Hard back cover of an android's head; it comes off first for any service inside. Datum: 62 mm behind the midpoint between the eyes; x sideways, y back, z up.

- Its surface continues that of the face skin. At z -42, 0, 45 and 85 the half width is 61, 67, 69 and 54 and the back lies at y 78, 96, 97 and 75; the crown is at y 17, z 108.
- The skin's rear edge runs from the crown at y -29 down to y -32, z 44, back to y 29, z 38, and down to y 30, z -50, its corners rounded by 10 mm.
- Seats on the frame: x ±59.5, y -15, z 55, facing outward, for 2.2 mm screws; x ±17, y 78, z -24, facing back, for 2.9 mm screws.
- A circuit board, 80 x 72 mm, stands inside at y 67, centred at z 22.
- A cable loop enters at the nape, below z -50.
- 100 a year.

The cover carries nothing, so a 2 mm wall is enough, and it leaves the most room for the board. It follows the head's form and stops 0.3 mm short of the skin's edge, so the soft edge isn't pinched. Below, it ends at z -46 to -48 and leaves the nape open for the cable loop.

Four screws hold it, all reached from outside. The two at the sides go through 9 mm bosses and lie in shallow oval hollows, 0.9 mm deep. The two at the back go through 10 mm bosses, down 7 mm holes, and clamp 2.5 mm of nylon. With these out, the skull lifts off backward and up.

I sinter it upright in PA12 and paint it gloss white. It is a large double-curved piece, and 100 a year would not repay a mould.

The model, in CadQuery:

```python
"""Rear skull."""

import math
import cadquery as cq

SHELL = 2
HEAD_ROWS = [  # z, half width, y of the front, of the widest line and of the back, fullness of the front
    (-96, 0, -67, -67, -67, 2), (-93, 15, -77, -62, -44, 2), (-86, 29, -83, -52, -12, 2), (-75, 43, -84, -37, 26, 2.1),
    (-60, 54, -85, -23, 58, 2.2), (-42, 61, -85, -13, 78, 2.6), (-22, 65, -82, -6, 90, 3), (0, 67, -78, 0, 96, 3.2),
    (22, 69, -80, 6, 99, 3), (45, 69, -78, 12, 97, 2.6), (65, 65, -70, 14, 89, 2.4), (85, 54, -54, 16, 75, 2.3),
    (100, 36, -31, 17, 56, 2.2), (108, 0, 17, 17, 17, 2)]
HEAD_CENTRE_Y, HEAD_HALF_W, HEAD_HALF_D = 8, 69, 90
SKIN_EDGE, EDGE_ROUND = [(-29, 120), (-32, 44), (29, 38), (30, -50), (-15, -75), (-54, -83), (-65, -106)], 10  # y, z
SKULL_HEM, SEAM = [(-60, -46), (40, -46), (100, -50)], 0.3
SIDE_SCREW, BACK_SCREW, SIDE_DIMPLE = (59.5, -15, 55), (17, 78, -24), (6, 9, 0.9)  # the side screw lies in an oval hollow: half width, half height, depth


def peg(at, along, d, length):
    return cq.Workplane(cq.Plane(origin=at, normal=along)).circle(d / 2).extrude(length)


def bore(at, along, d, depth, lead=0.3):
    """A hole from a face, with a lead-in."""
    cone = cq.Solid.makeCone(d / 2 + lead, d / 2, lead, cq.Vector(*at), cq.Vector(*along))
    return peg(at, along, d, depth).union(cq.Workplane(obj=cone))


def bisect(xs, x):
    """The number of values in the rising list xs that are not above x."""
    return sum(v <= x for v in xs)


def curve(rows):
    """Natural cubic spline through rows; gives the other columns for a value of the first."""
    xs, bends, ups = [r[0] for r in rows], [[0] * (len(rows[0]) - 1)], [0]
    for a, b, c in zip(rows, rows[1:], rows[2:]):
        p, q = b[0] - a[0], c[0] - b[0]
        pivot = 2 * (p + q) - p * ups[-1]
        bends.append([(6 * ((w - v) / q - (v - u) / p) - p * m) / pivot for u, v, w, m in zip(a[1:], b[1:], c[1:], bends[-1])])
        ups.append(q / pivot)
    bends.append(bends[0])
    for k in range(len(rows) - 2, 0, -1):
        bends[k] = [m - ups[k] * n for m, n in zip(bends[k], bends[k + 1])]

    def at(x):
        k = min(max(bisect(xs, x) - 1, 0), len(xs) - 2)
        step = xs[k + 1] - xs[k]
        t = min(max((x - xs[k]) / step, 0), 1)
        return [(1 - t) * u + t * v + step ** 2 / 6 * (((1 - t) ** 3 - 1 + t) * m + (t ** 3 - t) * n) for u, v, m, n in zip(rows[k][1:], rows[k + 1][1:], bends[k], bends[k + 1])]
    return at


def steps(*rows):
    """Values from the first to the last of rows (value, step), at steps that change gently."""
    xs = [r[0] for r in rows]
    out = xs[:1]
    while out[-1] < xs[-1]:
        k = bisect(xs, out[-1]) - 1
        out.append(out[-1] + rows[k][1] + (rows[k + 1][1] - rows[k][1]) * (out[-1] - xs[k]) / (xs[k + 1] - xs[k]))
    return [xs[0] + (v - xs[0]) * (xs[-1] - xs[0]) / (out[-1] - xs[0]) for v in out]


def fan(*rows):
    half = steps(*rows)
    return [-a for a in half[:0:-1]] + half


def oval(row, angle, back):
    """The point of a level section that lies angle degrees from the front; back: the fullness of its rear half."""
    half, front, mid, rear, full = row
    s, c = math.sin(math.radians(angle)), math.cos(math.radians(angle))
    n, depth = (full, mid - front) if c > 0 else (back, rear - mid)
    r = (abs(s) ** n + abs(c) ** n) ** (-1 / n)
    return half * r * s, mid - depth * r * c


def lofted(rings, angles):
    return cq.Solid.makeLoft([
        cq.Wire.assembleEdges([cq.Edge.makeSpline([cq.Vector(*p) for p in ring[:-1]], periodic=True, parameters=list(angles))])
        for ring in rings])


HEAD_MID, HEAD_HALF_H = (HEAD_ROWS[-1][0] + HEAD_ROWS[0][0]) / 2, (HEAD_ROWS[-1][0] - HEAD_ROWS[0][0]) / 2
latitude = lambda z: math.degrees(math.asin((z - HEAD_MID) / HEAD_HALF_H))
head_row = curve([(latitude(r[0]), *r[1:]) for r in HEAD_ROWS])


def sunk(point, depth):
    """A point of the head's surface, moved in by depth."""
    centre, halves = (0, HEAD_CENTRE_Y, HEAD_MID), (HEAD_HALF_W, HEAD_HALF_D, HEAD_HALF_H)
    return tuple(c + (v - c) * (1 - depth / h) for v, c, h in zip(point, centre, halves))


def head_form(depth=0):
    """The head as one solid, depth under its surface."""
    levels, angles = steps((-87, 7), (-55, 3.5), (10, 3), (30, 7), (87, 8)), fan((0, 3.5), (40, 5), (90, 11), (180, 15))
    rings = []
    for level in levels:
        z = HEAD_MID + HEAD_HALF_H * math.sin(math.radians(level))
        rings.append([sunk((*oval(head_row(level), a, 2.2), z), depth) for a in angles])
    return cq.Workplane(obj=lofted(rings, angles))


def behind_skin(gap=0):
    """Side view of all that lies behind the skin's edge."""
    edge = [(y + gap, z + gap * (z > 0)) for y, z in SKIN_EDGE]
    corners = [*edge, (edge[-1][0] - 10, -140), (140, -140), (140, 140), (edge[0][0] + 3, 140)]
    return cq.Sketch().polygon(corners + corners[:1]).vertices().fillet(EDGE_ROUND)


(sx, sy, sz), (bx, by, bz) = SIDE_SCREW, BACK_SCREW
side = cq.Workplane("YZ", origin=(-100, 0, 0))

part = (
    head_form()
    .intersect(side.placeSketch(behind_skin(SEAM)).extrude(200))
    .cut(side.polyline([*SKULL_HEM, (100, -110), (-60, -110)]).close().extrude(200))
    .cut(head_form(SHELL))
)

boss_limit = head_form(1.4)
for s in (1, -1):
    bosses = peg((s * sx, sy, sz), (s, 0, 0), 9, 12).union(peg((s * bx, by, bz), (0, 1, 0), 10, 16))
    part = part.union(bosses.intersect(boss_limit))

dimples = (
    cq.Workplane("YZ", origin=(0, sy - 1, sz - 2))
    .ellipse(*SIDE_DIMPLE[:2])
    .extrude(100, both=True)
    .cut(head_form(SIDE_DIMPLE[2]))
)
part = part.cut(dimples)

for s in (1, -1):
    part = (
        part
        .cut(peg((s * (sx + 3), sy, sz), (s, 0, 0), 4.8, 12))
        .cut(bore((s * sx, sy, sz), (s, 0, 0), 2.4, 3))
        .cut(peg((s * bx, by + 2.5, bz), (0, 1, 0), 7, 20))
        .cut(bore((s * bx, by, bz), (0, 1, 0), 3.2, 2.5))
    )

result = part
```
